- Eye for slinging a 250 kg demolition cutter when it is fitted or moved. Four per cutter, so 600 a year.
- Sits on the flat outer face of the frame, which is 17 mm thick wear plate, and is welded there.
- The flat strip is about 20 mm wide between a cover and the frame's edge, and at least 82 mm long.
- Takes a hook or shackle up to 18 mm thick.
- One eye may carry the whole cutter for a moment: 2.5 kN, along the strip or away from the plate.
- Rubble knocks against it in work, and there must be no sharp edges for hands or slings.

A thin eye on wider feet, with rounded edges, is awkward to cut from plate and easy to cast. At 600 a year the wax tool pays, so it is investment cast in a steel that welds.

The eye is an arch 9 mm thick that stands 42 mm off the frame. Its opening is 26 mm wide and reaches 29 mm out; between the feet it narrows to 19 mm, so an 18 mm hook still passes. Each leg is about 12 mm wide, so 2.5 kN away from the plate pulls the legs with 2,500/(2 × 12 × 9) = 12 MPa. Bending counts for more. The crown is 13 mm deep; taken as a beam on free ends, 38 mm between the middles of the legs, it sees 2,500 × 38/4 = 23,750 N mm, and 23,750/(9 × 13²/6) = 94 MPa. Along the strip, one leg alone, 21 mm wide at its foot and loaded 11 mm above it, sees 2,500 × 11/(9 × 21²/6) = 42 MPa. Common cast steels that weld yield at 230 MPa or more, so both hold. The rest is there for knocks.

The arch alone would offer only a 9 mm strip to weld. Two feet, 31 x 13 mm and 5 mm high, spread the load. On a strip 20 mm wide they leave 3.5 mm a side for a 3 mm fillet weld; feet 19 mm wide would leave only 0.5 mm a side, and could not be welded along their sides. Their corners are rounded by 3 mm and their top edge by 1 mm. The four side welds alone carry 2.5 kN at 2,500/(4 × 25 × 2.1) = 12 MPa, so the outer ends, where only 0.5 mm is sure, can go without. Together they are 81 mm long and stay on the flat strip. All free edges of the arch are rounded by 0.8 mm. That does for hands, but it is still sharp to a textile sling, which needs a radius of at least its own thickness, and an arch 9 mm thick has no room for more than 4.5 mm. So such a sling goes on a shackle, never through the eye itself, and the writer of the cutter's manual is asked to say so.

The model, in CadQuery:

```python
"""Lug. A weld-on eye, whose two feet spread into their welds."""

import math
import cadquery as cq

LUG_W = 74
LUG_R = 25
LUG_H = 42
LUG_T = 9
LUG_EYE = 15
LUG_FOOT = (31, 13, 5)  # leaves 3.5 a side for the welds on a strip 20 wide
LUG_FEET = [(25, 0), (-25, 0)]

length, width, height = LUG_FOOT
feet = (
    cq.Workplane("XZ")
    .pushPoints(LUG_FEET)
    .rect(length, width)
    .extrude(-height)
    .edges("|Y")
    .fillet(3)
)

# the arch's sides run from its bottom corners on tangents to the round top
rise = LUG_H - LUG_R
turn = math.acos(LUG_R / math.hypot(LUG_W / 2, rise)) - math.atan2(rise, LUG_W / 2)
x, y = LUG_R * math.cos(turn), rise + LUG_R * math.sin(turn)
arch = (
    cq.Workplane("XY")
    .moveTo(LUG_W / 2, 0)
    .lineTo(x, y)
    .threePointArc((0, LUG_H), (-x, y))
    .lineTo(-LUG_W / 2, 0)
    .close()
    .extrude(LUG_T / 2, both=True)
)
eye = cq.Workplane("XY").slot2D(2 * (LUG_H - 13), 2 * LUG_EYE - 4, 90).extrude(LUG_T, both=True)

lug = arch.cut(eye).union(feet)
lug = (
    lug.edges()
    .filter(lambda e: e.Center().y > height + 1 and abs(e.Center().z) > 1)
    .fillet(0.8)  # the arch's free edges, for hands; a textile sling goes on a shackle
)
tops = lambda: lug.faces("|Y").faces(">Y").vals()  # of the feet
lug = lug.newObject([e for top in tops() for root in top.innerWires() for e in root.Edges()]).fillet(0.8)
lug = lug.newObject([e for top in tops() for e in top.outerWire().Edges()]).fillet(1)

result = lug
```
